A robot arm stands on a pedestal that leans 27.5° forward from a cabinet's deck, and this skin covers the pedestal's back, top and front. From the cabinet's middle at floor level (y forward, z up), the deck is at z 720, the foot lines are at y 92 and 333, and a steel arm plate has its top at z 923; side panels 636 mm apart close the ends. The arm's base bolts down through the skin into that plate, with four M8 on a 150 mm circle about x 0, y 318 and two Ø6 dowels fore and aft on the same circle. Two leads come up at x −215: one at y 318 with a grommet for a 38 mm hole, one at y 398 for a 20 mm hole. Two cord reels, each on an M4 screw, hang on the front face 394 mm apart at z 835. Spilt drinks must stay out. Thirty a year.

Spills decide the form: one 2 mm DC01 sheet, laser cut and bent twice, covers back, top and front without a seam on top. Its long lower edges lie along the decks, where they can be welded without a break.

The top is 241 mm deep at z 925, so the sheet lies directly on the arm plate and the base's bolts clamp it there. The arm's load goes into the plate; the sheet is only a 2 mm shim. Its holes are wider than the fasteners, Ø10 for M8 and Ø8 for the Ø6 dowels, so that plate and base alone set the arm's place.

The front bend is the sharp one, 117.5° against 62.5° at the back, and makes a brow over the cord reels. Their two Ø5.4 holes take M4 clinch nuts, because 2 mm of sheet would give under three turns of thread. The back has no holes. That face slopes, so a drink that runs down it would get in through even an Ø8 vent, and the brief asks for no vent.

The model, in FreeCAD:

```python
"""Hood."""

import math
import FreeCAD as App
import Part
from FreeCAD import Vector

WIDTH = 640
DECK = 720
TOP = 925
SKIN = 2
HALF_W = WIDTH / 2
IN_W = HALF_W - SKIN
LEAN, HOOD_REAR, HOOD_FRONT = 27.5, 92, 333  # the pedestal leans forward from these two lines on the deck
HOOD_SHIFT = (TOP - DECK) * math.tan(math.radians(LEAN))
CLINCH = {3: (4.2, 6.3, 1.5), 4: (5.4, 7.9, 2), 5: (6.4, 8.7, 2)}
ARM_BUSH = ((-215, 318), 38)
PENDANT_BUSH = ((-215, 398), 20)
HORN_PITCH = 394
HORN_Z = 835
BASE_AT = (0, 318)
BASE_BOLT_R = 75
UP = Vector(0, 0, 1)


def polar(r, angle, z=0):
    return Vector(r * math.cos(math.radians(angle)), r * math.sin(math.radians(angle)), z)


def bolt_circle(r, count, z, start=None):
    start = 180 / count if start is None else start
    return [polar(r, start + 360 * k / count, z) for k in range(count)]


def section(points):
    """A closed outline. points: (corner, radius), where a radius of 0 leaves the corner sharp."""
    spots = [p for p, radius in points]
    ends = []
    for k, (p, radius) in enumerate(points):
        if radius == 0:
            ends.append((p, None, p))
            continue
        a = (spots[k - 1] - p).normalize()
        b = (spots[(k + 1) % len(spots)] - p).normalize()
        half = a.getAngle(b) / 2
        back = radius / math.tan(half)
        crown = p + (a + b).normalize() * (radius * (1 / math.sin(half) - 1))
        ends.append((p + a * back, crown, p + b * back))
    edges = []
    for k, (start, crown, end) in enumerate(ends):
        if (start - ends[k - 1][2]).Length > 1e-6:
            edges.append(Part.LineSegment(ends[k - 1][2], start).toShape())
        if crown is not None:
            edges.append(Part.Arc(start, crown, end).toShape())
    return Part.Face(Part.Wire(edges))


def across(size):
    return -size / 2, size / 2


def holes(places, d, depth, above=1.0, out=UP):
    """Holes that run into the metal, against out."""
    return [Part.makeCylinder(d / 2, depth + above, p + out * above, out * -1) for p in places]


def fold(path, t, width):
    """A bent strip across x. path: (y, z) of one face, with the metal on its right."""
    spots = [Vector(-width / 2, y, z) for y, z in path]
    ways = [(b - a).normalize() for a, b in zip(spots, spots[1:])]
    face, back = [], []
    for k, p in enumerate(spots):
        a, b = ways[max(k - 1, 0)], ways[min(k, len(ways) - 1)]
        q = p + Vector(0, a.z + b.z, -a.y - b.y) * (t / (1 + a.dot(b)))
        radii = (0, 0) if k in (0, len(ways)) else (t, 2 * t) if a.cross(b).x > 0 else (2 * t, t)
        face.append((p, radii[0]))
        back.append((q, radii[1]))
    return section(face + back[::-1]).extrude(Vector(width, 0, 0))


def base_bolts(z):
    return bolt_circle(BASE_BOLT_R, 4, z)


def base_dowels(z):
    return bolt_circle(BASE_BOLT_R, 2, z, 90)


def under_base(places):
    return [Vector(*BASE_AT, 0) + p for p in places]


def pedestal_bushes(z, depth):
    cutters = []
    for (x, y), d in (ARM_BUSH, PENDANT_BUSH):
        cutters += holes([Vector(x, y, z)], d, depth)
    return cutters


HOOD_PATH = [(HOOD_REAR + 0.5, DECK + 1), (HOOD_REAR + HOOD_SHIFT, TOP), (HOOD_FRONT + HOOD_SHIFT, TOP), (HOOD_FRONT, DECK)]
HOOD_FACE = Vector(0, HOOD_FRONT + (HORN_Z - DECK) * math.tan(math.radians(LEAN)), HORN_Z)
HOOD_OUT = Vector(0, math.cos(math.radians(LEAN)), -math.sin(math.radians(LEAN)))


def horn_places():
    """The cord reels' screws, under the pedestal's front brow."""
    return [HOOD_FACE + Vector(x, 0, 0) for x in across(HORN_PITCH)]


hood = fold(HOOD_PATH, SKIN, 2 * IN_W)
cutters = holes(under_base(base_bolts(TOP)), 10, SKIN + 1)
cutters += holes(under_base(base_dowels(TOP)), 8, SKIN + 1)
cutters += pedestal_bushes(TOP, SKIN + 1)
cutters += holes(horn_places(), CLINCH[4][0], SKIN + 1, 1, HOOD_OUT)

result = hood.cut(cutters)
Part.show(result)
```
